Design the bracket arm that carries the gate levers' crossbars out from a hopper's leg. In one bay the same crossbars also support a folded auger.

Measure outward from the body's centreline and upward from the floor.
- The leg is a 50 mm square tube leaning 24° outward from vertical. At a height of 985 its outer face is 596 out.
- Two 50 mm square crossbars butt against the arm's side, centred 620 and 870 out. Their tops are at 1,010, and the arm's top must be level with them.
- A flat plate covers the outer crossbar's face and the arm's end, both 895 out.

Worst load on one arm: 2 kN downward, 1,070 out, road shock included. The lever pull of 400 N is minor beside it. Everything is welded, and fertilizer dust falls on it. Six per body, 900 a year.

At the leg's face the load has a lever of 1,070 − 596 = 474 mm, so the arm must carry 0.95 kNm there. The crossbars can also twist it, which favours a closed section.

A 50 × 50 × 3 square tube has a section modulus of about 8,000 mm³. The stress is 118 MPa, below the yield of 304 stainless at roughly 210 MPa. Its height matches the crossbars, so tops and undersides come level. There the crossbars' walls meet the arm's 4.5 mm corner radii, and the welds fill these grooves. The inner crossbar's end also laps the leg's side, by up to 12 mm at the top, so the weld between arm and leg must be ground flush there before the crossbar goes on.

The inner end is sawn at 24° to sit flat on the leaning leg. The outer end is square for the cover plate. Along its centreline the arm is 895 − 596 = 299 long.

There are no holes or other features. A piece needed 900 times a year is then two saw cuts from stock tube, and the welding jig sets its position.

CAD program (FreeCAD, mm):

```python
"""Mount arm, drawn on end: z runs outward along the arm and y points up.

The origin is the centre of the leg's outer face, 596 out and 985 above the floor.
"""

from math import cos, radians, tan
import FreeCAD as App
import Part
from FreeCAD import Vector

RAIL = (60, 100, 6)
STRUT = (50, 50, 3)
TRUCK_FRAME = 864
RAIL_TOP = 610
RAIL_Y = (TRUCK_FRAME - RAIL[0]) / 2
LEG_LEAN = 24
MOUNT_TOP = 1010
BAR_Y = -870


def rounded_bar(w, h, r, z, length):
    bar = Part.makeBox(w, h, length, Vector(-w / 2, -h / 2, z))
    upright = [e for e in bar.Edges if e.BoundBox.ZLength > length / 2]
    return bar.makeFillet(r, upright)


def leg_y(z):
    return RAIL_Y + (z - RAIL_TOP) * tan(radians(LEG_LEAN))


MOUNT_Z = MOUNT_TOP - STRUT[1] / 2
MOUNT_ROOT = leg_y(MOUNT_Z) + STRUT[1] / 2 / cos(radians(LEG_LEAN))
MOUNT_ARM_L = -BAR_Y + STRUT[0] / 2 - MOUNT_ROOT
length = MOUNT_ARM_L
start = LEG_LEAN

w, h, wall = STRUT
outer = rounded_bar(w, h, 1.5 * wall, -h, length + h)
bore = rounded_bar(w - 2 * wall, h - 2 * wall, 0.5 * wall, -h, length + h)

# waste below the bevelled start
rise = h * tan(radians(start))
profile = Part.makePolygon([
    Vector(-w, -h, -2 * h),
    Vector(-w, h, -2 * h),
    Vector(-w, h, rise),
    Vector(-w, -h, -rise),
    Vector(-w, -h, -2 * h),
])
waste = Part.Face(profile).extrude(Vector(2 * w, 0, 0))

result = outer.cut(bore).cut(waste)
Part.show(result)
```
